Design the terminal that joins one or two supply wires to a rocking contact blade: 15 A, 100 V, dry rooms, 200,000 a year.

Set the datum at the chamber floor, z upwards, with x 0 at the plane the wires lie against; all in mm.

Two wires, up to 2.0 thick, stand side by side at y ±2.8 and rise to z 10. Two leaf springs, 9.2 high, press them with up to 20 N each at z 6.2, and lean back on the plane x 9.2. This force must not reach the plastic. The chamber narrows to 10.9 x 9.5 at its floor, centred on x 4.6.

The blade is 0.6 thick and stands on top at x 6.4, along y. It rocks 6° each way on its edge. Two toes at y ±3.6 to ±4.8 reach 0.7 below that edge and must be located.

Wires push one way and springs the other, so the simplest answer is a U that ties both together. I fold it from one 0.8 mm strip of brass C260, 9 mm wide, with legs 9.2 mm apart inside. It measures 10.8 mm over the legs and drops into the chamber with a little play.

The roof carries the blade. Two notches, 0.9 mm long and 1 mm deep from each edge, take the toes and leave a 7 mm land for the blade to rock on.

That land is also the weakest section. Two wires give 40 N, about 4.2 mm from the roof's mid-plane: 40 x 4.2 / (7 x 0.8² / 6) = 225 MPa. The strip must therefore be bought in a hard temper.

The same moment turns each end of the roof by 40 x 4.2 x 10 / (2 x 110,000 x 9 x 0.8³ / 12) = 0.02 rad, which swings each foot out 0.2 mm, and the legs' own bending makes that nearly 0.3 mm. The chamber leaves legs of full thickness 0.05 mm a side at its floor, so each foot would press on it with about 10 N. I therefore taper the outer face of each leg over its lowest 7 mm, from the full 0.8 mm to 0.5 mm thick at the foot, coined in the flat strip. Each foot then has 0.05 + 0.3 = 0.35 mm to swing in and stays clear of the wall, and the legs carry little bending so far down. The inner faces must stay where they are: the release button between the wires stands only 0.1 mm from their leg.

Bends have an inside radius of one thickness. Silver plating after stamping keeps the rocking joint conductive.

The part in OpenSCAD (millimetres):

```openscad
// Common terminal.

$fn = 96;

PLAY = 0.2;
STRIP_T = 0.8;
TERMINAL_W = 9;
CELL_L = 9.2;
CELL_H = 10;
TOE_GAP = 7.2;
NOTCH_W = 0.9;
COMMON_X = 6.4;
FOOT_T = 0.5;
TAPER_H = 7;
eps = 0.01;

// The profile of a block standing on z = 0, with its two top bends rounded.
module arch(length, height, radius) {
    translate([CELL_L / 2, 0])
        hull() {
            translate([-length / 2, 0])
                square([length, height - radius]);
            for (side = [-1, 1])
                translate([side * (length / 2 - radius), height - radius])
                    circle(r = radius);
        }
}

// A brass U round the springs: the wires lie on one leg and the springs' backs on the other, to keep the clamp off the plastic.
module cage() {
    difference() {
        arch(CELL_L + 2 * STRIP_T, CELL_H + STRIP_T, 2 * STRIP_T);
        translate([0, -eps])
            arch(CELL_L, CELL_H + eps, STRIP_T);
    }
}

// notches for the blade's toes
module notches() {
    for (side = [-1, 1])
        translate([COMMON_X, side * (TOE_GAP - PLAY + 2) / 2, CELL_H + STRIP_T / 2])
            cube([NOTCH_W, 2, STRIP_T + 2 * eps], center = true);
}

// wedge coined off a leg's outer face, so that the foot can swing out clear of the chamber
module taper() {
    polygon([
        [-STRIP_T - eps, -eps],
        [-FOOT_T, -eps],
        [-FOOT_T, 0],
        [-STRIP_T, TAPER_H],
        [-STRIP_T - eps, TAPER_H]
    ]);
}

module tapers() {
    taper();
    translate([CELL_L, 0])
        mirror([1, 0])
            taper();
}

module common() {
    difference() {
        rotate([90, 0, 0])
            linear_extrude(height = TERMINAL_W, center = true)
                difference() {
                    cage();
                    tapers();
                }
        notches();
    }
}

common();
```
